In a toy quadcopter a 4.4 g lithium pouch cell hangs under the circuit board during assembly and then lies on the floor of the body, and something has to hold it in both states and through 1 m falls. The gap between board and cell is 2.9 mm and may shrink by 0.8 as the cell swells. Measured from the middle of the board, the flat of the cell's top spans x ±7.05 and y -6.05 to 11.05; a wire runs past at x 7.15, and a switch hangs from the board beyond y 11.2. The line has no time for curing at this step, and 100,000 a year are needed.

Holding the cell without curing, and yielding as it swells, calls for foam with adhesive on both faces. A 4 mm sheet squeezed into the 2.9 gap is compressed by 28%, so it presses on both faces from the start. When the cell has swollen by 0.8, the gap is 2.1 and the foam is at 48%; how hard it then presses on the pouch is to be tested.

The outline is 14 × 16. Centred at y 2, it stays on the flat of the cell, 0.15 short of the wire and 1.2 short of the switch. Its corners are rounded to 1 mm. A flat shape like this is cut from strip with a steel-rule die, which costs little and leaves the adhesive's liner in place for the assembler.

CAD program (build123d, mm):

```python
"""Cell pad, before it is squeezed.

The origin is the middle of its lower face, which sticks to the cell at x 0, y 2 from the middle of the board; z points up to the board.
"""

from build123d import *

PAD_W = 14
PAD_LENGTH = 16
PAD_THICK = 4
PAD_CORNER = 1

with BuildPart() as pad:
    with BuildSketch():
        RectangleRounded(PAD_W, PAD_LENGTH, PAD_CORNER)
    extrude(amount=PAD_THICK)

result = pad.part
```
